- Job: ties beams side by side in a toy robot's tower. In its nose, the same piece hangs the front skid's axles under a beam.
- Datum: the block's centre, x along it.
- In the nose, pieces lie above and below; in the tower, beams lie on one side only. Joint planes are at y = ±4 mm, with holes at x = ±8: 4.85 mm, through 7.8 mm of thickness, with recesses 6.2 mm across and 0.8 mm deep at both faces.
- In the nose, two 4.75 mm axles pass along z at x = ±8, y = 0.
- In the tower, a separate 4.89 mm pin with a 6 mm collar passes along y at x = 0.
- Room: a second block stands 8 mm away along z.
- Load: up to 8 N upward on the axles, 8.5 mm in front of the centre, when the robot lands on its nose.
- Assembled and parted by hand. Yearly need: 500,000.

In the nose the block has to grip pieces on both sides, so I mould the pins on: four of them, at x = ±8, pointing up and down. A loose pin can't do this at the ends, because the axles cross there.

Each pin is 4.89 mm with a 3.2 mm bore and a slit 1.1 mm wide. Its two tongues carry 5.2 mm beads that spring into the beam's far recess. They must bend at every assembly, which decides for acetal over ABS.

The body is 23.6 mm long and 7.6 mm thick along z, so two blocks stand 8 mm apart with 0.4 mm between them. Round holes along z let the axles through, and one along y takes the separate pin.

The slits run the same way as the end holes, so the two mould halves form both. Two slides form the pins' bores and the middle hole. About 1.5 mm of material is left between a pin's bore and the axle hole.

The part in FreeCAD (millimetres):

```python
"""Four-pin block. End holes along Z, a middle hole and four pins along Y."""

import FreeCAD as App
import Part
from FreeCAD import Vector
from math import radians, tan

PITCH = 8
BEAM_T = 7.8
BEAM_W = 7.6  # 7.4 leaves too thin a rim round the recess
HOLE_D, RECESS_D, RECESS_DEPTH = 4.85, 6.2, 0.8
PIN_D, PIN_BORE, COLLAR_D, COLLAR_L = 4.89, 3.2, 6.0, 1.7
BEAD_D, BEAD_W, SLIT_W, SLIT_L = 5.2, 2.6, 1.1, 5
END_PLAY = (PITCH - BEAM_T) / 2
BEAD_RAMP = 0.3
BEAD_LAND = 0.15
DRAFT = 0.6
ORIGIN = Vector(0, 0, 0)
X, Y, Z = Vector(1, 0, 0), Vector(0, 1, 0), Vector(0, 0, 1)


def post(diameter, start, end, angle=DRAFT):
    """A round post or hole along Z that has its diameter at start, and widens toward end."""
    length = end - start
    return Part.makeCone(diameter / 2, diameter / 2 + length * tan(radians(angle)), length, Vector(0, 0, start))


def panel(length, width, radius, z):
    """The outline of a centred rectangle with round corners, at height z."""
    x, y = length / 2 - radius, width / 2 - radius
    centres = [(x, y), (-x, y), (-x, -y), (x, -y)]
    arcs = [Part.makeCircle(radius, Vector(cx, cy, z), Z, 90 * i, 90 * (i + 1)) for i, (cx, cy) in enumerate(centres)]
    edges = []
    for arc, following in zip(arcs, arcs[1:] + arcs[:1]):
        edges += [arc, Part.makeLine(arc.Vertexes[-1].Point, following.Vertexes[0].Point)]
    return Part.Wire(edges)


def pin_hole():
    """A pin hole along Z, with a recess at each end."""
    floor = BEAM_T / 2 - RECESS_DEPTH
    core = post(HOLE_D, 0, floor).fuse(post(RECESS_D - 0.04, floor, BEAM_T / 2 + 0.2, 1.5))
    return core.fuse(core.mirror(ORIGIN, Z))


def pin_bore():
    """The core of a pin's shank along X."""
    tip = PITCH - END_PLAY
    return post(PIN_BORE - 2 * tip * tan(radians(DRAFT)), 0, tip).rotated(ORIGIN, Y, 90)


def tip_slit():
    """The slit in a shank's tip."""
    tip, half = PITCH - END_PLAY, SLIT_W / 2
    root, mouth = tip - SLIT_L + half, half + SLIT_L * tan(radians(DRAFT))
    z = -BEAD_D / 2
    sides = Part.makePolygon([Vector(root, -half, z), Vector(tip, -mouth, z), Vector(tip, mouth, z), Vector(root, half, z)])
    end = Part.Arc(Vector(root, half, z), Vector(root - half, 0, z), Vector(root, -half, z)).toShape()
    return Part.Face(Part.Wire(sides.Edges + [end])).extrude(Vector(0, 0, BEAD_D))


def shank(root=0.0):
    """A pin's shank along X: half a collar, the friction length, and a slit tip whose bead springs into the far recess.

    The beads stand only on the crowns of the tongues, and have a flat ramp each way, since the kit is taken apart by hand."""
    r, tip = PIN_D / 2, PITCH - END_PLAY
    points = [(root, 0), (root, COLLAR_D / 2), (COLLAR_L / 2, COLLAR_D / 2), (COLLAR_L / 2, r)]
    crest = tip - RECESS_DEPTH + BEAD_RAMP
    points += [(crest - BEAD_RAMP, r), (crest, BEAD_D / 2), (crest + BEAD_LAND, BEAD_D / 2), (tip, r - END_PLAY), (tip, 0)]
    profile = Part.makePolygon([Vector(x, y, 0) for x, y in points + points[:1]])
    body = Part.Face(profile).revolve(ORIGIN, X, 360)

    start, length = Vector(PITCH - 2 * RECESS_DEPTH, 0, 0), 4 * RECESS_DEPTH
    beside_crowns = Part.makeCylinder(COLLAR_D / 2, length, start, X)
    beside_crowns = beside_crowns.cut(Part.makeCylinder(r, length, start, X))
    beside_crowns = beside_crowns.cut(Part.makeBox(length, PITCH, BEAD_W, start + Vector(0, -PITCH / 2, -BEAD_W / 2)))

    body = body.cut(beside_crowns).removeSplitter()
    return body.cut(pin_bore()).cut(tip_slit()).removeSplitter()


def four_pin_places():
    return [App.Placement(Vector(x, side * PITCH / 2, 0), App.Rotation(Z, side * 90)) for x in (-PITCH, PITCH) for side in (1, -1)]


# Upper half of the beam, narrowing away from its middle
length = 2 * PITCH + BEAM_W
inset = BEAM_W / 2 * tan(radians(DRAFT))
half_beam = Part.makeLoft([
    panel(length, BEAM_T, 1.2, 0),
    panel(length - 2 * inset, BEAM_T - 2 * inset, 1.2 - inset, BEAM_W / 2),
], True, True)

# Round ends
x, r = (2 * PITCH + 0.2) / 2, (BEAM_W + 0.4) / 2
outline = Part.Wire([
    Part.makeLine(Vector(-x, -PITCH, -r), Vector(x, -PITCH, -r)),
    Part.Arc(Vector(x, -PITCH, -r), Vector(x + r, -PITCH, 0), Vector(x, -PITCH, r)).toShape(),
    Part.makeLine(Vector(x, -PITCH, r), Vector(-x, -PITCH, r)),
    Part.Arc(Vector(-x, -PITCH, r), Vector(-x - r, -PITCH, 0), Vector(-x, -PITCH, -r)).toShape(),
])
half_beam = half_beam.common(Part.Face(outline).extrude(Vector(0, 2 * PITCH, 0)))
part = half_beam.fuse(half_beam.mirror(ORIGIN, Z)).removeSplitter()

# Pins
pin = shank(-0.4)
part = part.fuse([pin.transformed(place.toMatrix()) for place in four_pin_places()]).removeSplitter()

# Holes
hole = pin_hole()
for x in (-PITCH, PITCH):
    part = part.cut(hole.translated(Vector(x, 0, 0)))
part = part.cut(hole.rotated(ORIGIN, X, -90))

result = part.removeSplitter()
Part.show(result)
```
